This plate is the back half of a small carriage that rolls along a 20 mm square beam. Datum: the beam's axis, u along it and v up. The plate's inner face is 11.5 mm behind the axis.

It holds:

- a NEMA 17 motor on its outer face, shaft through the plate at (0, 30.5), pilot 22 mm, four M3 screws on a 31 mm square;
- two M5 bolts at (±26, 19.95), each carrying a wheel that runs on the beam's top;
- a cable clip, 8 mm wide, with one M3 screw at (28, 42), fitted from behind.

The belt pulls the motor's shaft down with about 36 N and drives the carriage with up to 25 N; the motor weighs about 0.2 kg. The carriage is accelerated at 4 m/s² all day, so weight counts. It is visible in use. 2,000 a year.

Weight counts and the loads are small, so it is 4 mm aluminium 6061; steel of that thickness would weigh almost three times as much. It is flat, which lets the laser cut the outline, the 22.3 mm pilot hole and the wheel holes in one pass. The small holes are drilled, and the plate is anodised black because it shows.

The outline follows what it carries. On the −u side the upper part ends 21 mm from the centre line, like the motor. Below v 28 an ear reaches out to u −32 round one wheel bolt, leaving 3.3 mm of metal beside the 5.3 mm hole. On the other side the ear runs up to v 48 as a lug for the cable clip. The clip's M3 thread is cut in the plate itself, eight turns in 4 mm, so no nut is needed. The plate ends at v 8, as nothing is fixed lower.

The part in CadQuery (millimetres):

```python
"""Rear plate. x and y are u and v from the beam's axis; z = 0 is the outer face, 15.5 behind that axis, and z points toward the beam."""

import cadquery as cq

WHEEL_OFFSET = 20 - 0.05  # from the beam's axis to a wheel's, less 0.05 of preload
M3 = 3.4
M5 = 5.3
MOTOR_P = 31
PILOT_HOLE = 22.3
PLATE_T, PLATE_HALF, PLATE_R = 4, 21, 3
X_WHEELS = 26
EAR_U, EAR_V, WAIST_V = 32, (8, 28), 32
X_MOTOR_V = 30.5
P_CLIP_AT, P_CLIP_LUG = (28, 42), 48
SIDES = (-1, 1)
MOTOR_HOLES = [(a * MOTOR_P / 2, b * MOTOR_P / 2) for a in SIDES for b in SIDES]
TOP_WHEELS = [(a * X_WHEELS, WHEEL_OFFSET) for a in SIDES]

top = X_MOTOR_V + PLATE_HALF
ear = [(-PLATE_HALF, top), (-PLATE_HALF, WAIST_V), (-EAR_U, EAR_V[1]), (-EAR_U, EAR_V[0])]
lug = [(EAR_U + 1, EAR_V[0]), (EAR_U + 1, P_CLIP_LUG), (PLATE_HALF, top)]  # for the harness clip

plate = (
    cq.Workplane("XY")
    .polyline(ear + lug)
    .close()
    .extrude(PLATE_T)
    .edges("|Z")
    .filter(lambda e: abs(e.Center().y - WAIST_V) > 0.1)
    .fillet(PLATE_R)
    .edges(cq.selectors.NearestToPointSelector((-PLATE_HALF, WAIST_V, PLATE_T / 2)))
    .fillet(4)
)

plate = (
    plate.faces(">Z")
    .workplane(origin=(0, 0, 0))
    .pushPoints([(0, X_MOTOR_V)])
    .hole(PILOT_HOLE)  # NEMA 17 pilot
    .pushPoints(TOP_WHEELS)
    .hole(M5)
    .pushPoints([(u, X_MOTOR_V + v) for u, v in MOTOR_HOLES])
    .hole(M3)
    .pushPoints([P_CLIP_AT])
    .hole(3)
)

result = plate
```
